Under each rotor of a toy drone the gears lie open. Keep fingers out, with something that comes off by hand.

Datum: the rotor axis and the seat in the body's underside, in mm. The recess round the seat has a radius of 12.1, plus a round nose of radius 4.4 about the motor's axis, 11.7 away. The opening inside it has a radius of 11, and runs on round the pinion with a radius of 2.8 about the motor's axis. At right angles to the nose, on both sides, stands a wall 3.4 wide and 0.7 thick. Its inner face is 12.4 from the axis, reached through a notch 3.8 wide, and its free edge 3.8 above the seat.

The gear, 20.5 across, turns 0.5 above the seat. Its hub, 4.2 across, hangs 0.9 below the seat and can drop 0.2 more. The motor's shaft hangs equally low, in a pinion 4 across. For a propeller change the hub is held up from below. Make 300,000 a year.

Removal by hand suggests snap hooks, and PP bends well enough for them. The cap is moulded 0.8 mm thick, follows the recess with 0.2 mm of play, and rests on the seat.

Hub and pinion hang below the seat, so the cap is dished by 1.6 mm under the gear and the pinion. With the hub at its lowest, 0.5 mm remains.

Two hooks, 3.4 mm wide, pass inside the walls and catch over their edges with 0.45 mm barbs. Bending a 0.8 mm hook by that much over 4.45 mm strains it by 1.5 × 0.8 × 0.45 / 4.45² = 2.7 %, which PP takes repeatedly. Their edges taper by 3°, so the mould can step up past them and form the barbs without a slide.

If the barbs' holding faces were square to the pull, the cap would not come off by hand: pulling would not push the hooks inward, and the gear bars the way to them. So these faces slope at 45°, from 3.84 mm above the seat at the hook to 4.45 mm at the barb's tip, and clear the wall's edge by 0.2 mm. The barb's blunt end reaches from there to 4.75 mm. Bending one hook takes 1300 × 3.2 × 0.8³ × 0.45 / (4 × 4.45³) = 2.7 N, and with a friction of 0.3 the two let go at about 2 × 2.7 × 1.3 / 0.7 = 10 N if the walls stand firm, and at less here, since these are only 0.7 mm thick and bend too. That is still a light hold, and needs a test.

There are seven 5 mm holes. Through the middle one a screwdriver's tip holds the hub up while a propeller is pushed on. A fingernail hooks into one of the others to pull the cap off, with 2.1 mm free between the cap's floor and the gear.

The part in CadQuery (millimetres):

```python
"""Gear cap. Drawn from its seat downward"""

import math
import cadquery as cq

LID_T = 0.8
DRAFT = 0.6  # on the pieces
PLAY, FIT = 0.1, 0.2  # half the gap between a hook and its wall; from the wall's edge to the barb
MODULE = 0.3
PINION_TEETH = 11
GEAR_TEETH = 67
MOTOR_X = -MODULE * (PINION_TEETH + GEAR_TEETH) / 2
GEAR_OPENING_R, PINION_OPENING_R = 11, 2.8
CAP_R, CAP_SEAT, CAP_DISH, CAP_NOSE_R, CAP_HOOK_Y, CAP_CATCH = 11.9, -9.8, 1.6, 4.2, 12.2, -6
CAP_HOLE_D, CAP_HOLE_R, CAP_HOOK_W = 5, 6.7, 3.4
BARB = 0.45
HOOK_TAPER = 3  # of a hook's edges, along which the mould shuts
SLOPE = math.tan(math.radians(DRAFT))


def peg(d, tip, root, slope):
    """A round boss, d across at its tip, that widens toward its root."""
    wide = d / 2 + abs(root - tip) * slope
    return (
        cq.Workplane("XZ")
        .polyline([(0, tip), (d / 2, tip), (wide, root), (0, root)])
        .close()
        .revolve(360, (0, 0, 0), (0, 1, 0))
    )


def cap_plate():
    nose = (
        cq.Workplane("XY")
        .center(MOTOR_X / 2, 0)
        .slot2D(-MOTOR_X + 2 * CAP_NOSE_R, 2 * CAP_NOSE_R)
        .extrude(-LID_T)
    )
    ears = cq.Workplane("XY").rect(CAP_HOOK_W, 2 * CAP_HOOK_Y).extrude(-LID_T)
    return cq.Workplane("XY").circle(CAP_R).extrude(-LID_T).union(nose).union(ears)


def hook_outline(width, root, top):
    """A snap hook seen from its barb's side: it narrows from the root"""
    narrow = width / 2 - (top - root) * math.tan(math.radians(HOOK_TAPER))
    return (
        cq.Workplane("YZ")
        .polyline([(-width / 2, root), (width / 2, root), (narrow, top), (-narrow, top)])
        .close()
    )


def hook(x, width, root, catch, gap):
    """A snap hook that stands inside x, and reaches across the gap over a catch of that height. Its barb slopes at 45 degrees underneath, so that a pull frees it"""
    barb, lean = catch + FIT, (catch - root) * SLOPE
    profile = [
        (x - LID_T, root),
        (x, root),
        (x + lean, barb - gap + lean),
        (x + gap + BARB, barb + BARB),
        (x + gap + BARB, barb + BARB + 0.3),
        (x + lean, barb + 1.8),
        (x - LID_T + lean, barb + 1.8),
    ]
    return (
        cq.Workplane("XZ")
        .polyline(profile)
        .close()
        .extrude(width, both=True)
        .intersect(hook_outline(width, root, barb + 2).extrude(2 * x, both=True))
    )


def cap_dish(wall):
    """The dish under gear and pinion; with a wall, the room in it."""
    low, top = wall - LID_T - CAP_DISH, wall - LID_T
    gear = peg(2 * (GEAR_OPENING_R - 0.5 - wall / 2), low, top, 0.7 - wall / 3)
    pinion = peg(2 * (PINION_OPENING_R + 0.2 - wall), low, top, 0.4)
    return gear.union(pinion.translate((MOTOR_X, 0, 0)))


holes = (
    cq.Workplane("XY")
    .polarArray(CAP_HOLE_R, 30, 360, 6)
    .circle(CAP_HOLE_D / 2)
    .moveTo(0, 0)
    .circle(CAP_HOLE_D / 2)
    .extrude(-2 * (LID_T + CAP_DISH))
)

cap = cap_plate().union(cap_dish(0)).cut(cap_dish(LID_T)).cut(holes)
for turn in (-90, 90):
    snap = hook(CAP_HOOK_Y, CAP_HOOK_W, 0, CAP_CATCH - CAP_SEAT, 2 * PLAY)
    cap = cap.union(snap.rotate((0, 0, 0), (0, 0, 1), turn))

result = cap
```
